One small gear has to serve nine places in a drinks kiosk, 1,800 a year: six on plastic cam shafts and one on a motor shaft, all meshing with 108-tooth acetal rings at 64 mm centres, and two on motors that turn 132-tooth stainless wheels, 6 mm wide, at 76 mm centres. All teeth are module 1 with a 20 degree pressure angle. The motor shafts are 8 mm across with a flat 3 mm from the axis, the cam shafts are 8.08 mm with the flat at 3.03 mm for a press fit, and a cam leaves 7.3 mm of axial space; the worst torque on the gear is 3 N m, where it turns the stainless wheels, and no grease is allowed near the cups. The three cams round each ring must turn in step, so every gear needs a tooth in line with its flat.

Both centre distances give the same answer: 2 × 64 − 108 and 2 × 76 − 132 are both 20 teeth. That is enough to avoid undercut.

At 3 N m the tooth carries 300 N. On 6 mm of common width with a form factor of 0.32 that is about 156 MPa. Acetal would fail at less than half of it, and stainless against stainless would gall wherever its grease gave out. Hard-drawn brass C360 stands it, runs dry against the acetal rings and cuts freely. Against the stainless wheels it can't run dry: the 300 N presses the flanks together at about 640 MPa, twice the yield strength of the brass, and would soon wear the teeth thin. Those two wheels need a food-grade grease; they turn above the steel plate that the cups pass under. How long the brass lasts there is still to be tested.

The gear is 7 mm wide, so it covers the 6 mm wheel with a little to spare and still fits under a cam. One D-shaped broach, 8.05 mm with its flat at 3.02 mm, suits every place: it slides on the motor shafts, to be bonded, and presses onto the cams. The teeth are thinned by 0.1 mm for backlash. It is turned from bar, broached, hobbed on a D-shaped arbor and tumbled. The hob is set so that a tooth stands in line with the flat; left to chance, a cam could be half a tooth, 9 degrees, out of step.

The model, in FreeCAD:

```python
"""Pinion."""

import FreeCAD as App
import Part
from FreeCAD import Vector
from math import atan2, cos, degrees, pi, radians, sin, sqrt, tan

SHAFT_D = 8
SHAFT_FLAT = 3
D_BORE = (SHAFT_D + 0.05, SHAFT_FLAT + 0.02)  # one broach for every hub
MODULE = 1
PINION_TEETH = 20
PINION_W = 7
BACKLASH = 0.1


def polar(r, angle):
    return Vector(r * cos(radians(angle)), r * sin(radians(angle)), 0)


def d_shape(d, flat):
    """A shaft's section with one flat, toward +x."""
    y = sqrt((d / 2) ** 2 - flat ** 2)
    top, bottom = Vector(flat, y, 0), Vector(flat, -y, 0)
    arc = Part.Arc(top, Vector(-d / 2, 0, 0), bottom).toShape()
    return Part.Face(Part.Wire([arc, Part.makeLine(bottom, top)]))


def toothed(teeth):
    """Outline of a 20 degree involute wheel with a tooth on +x."""
    pitch = MODULE * teeth / 2
    base, root, tip = pitch * cos(radians(20)), pitch - 1.25 * MODULE, pitch + MODULE

    def half(r):
        roll = sqrt(max(r * r / base ** 2 - 1, 0))
        return degrees((pi * MODULE - 2 * BACKLASH) / 4 / pitch + tan(radians(20)) - radians(20) - roll + atan2(roll, 1))

    edges, start = [], max(base, root)
    for k in range(teeth):
        a = 360 * k / teeth
        if start > root:
            edges.append(Part.makeLine(polar(root, a - half(start)), polar(start, a - half(start))))
        edges.append(Part.Arc(*[polar(r, a - half(r)) for r in (start, pitch, tip)]).toShape())
        edges.append(Part.makeLine(polar(tip, a - half(tip)), polar(tip, a + half(tip))))
        edges.append(Part.Arc(*[polar(r, a + half(r)) for r in (tip, pitch, start)]).toShape())
        if start > root:
            edges.append(Part.makeLine(polar(start, a + half(start)), polar(root, a + half(start))))
        edges.append(Part.makeLine(polar(root, a + half(start)), polar(root, a + 360 / teeth - half(start))))
    return Part.Face(Part.Wire(edges))


wheel = toothed(PINION_TEETH).extrude(Vector(0, 0, PINION_W))
bore = d_shape(*D_BORE).extrude(Vector(0, 0, PINION_W))

result = wheel.cut(bore)
Part.show(result)
```
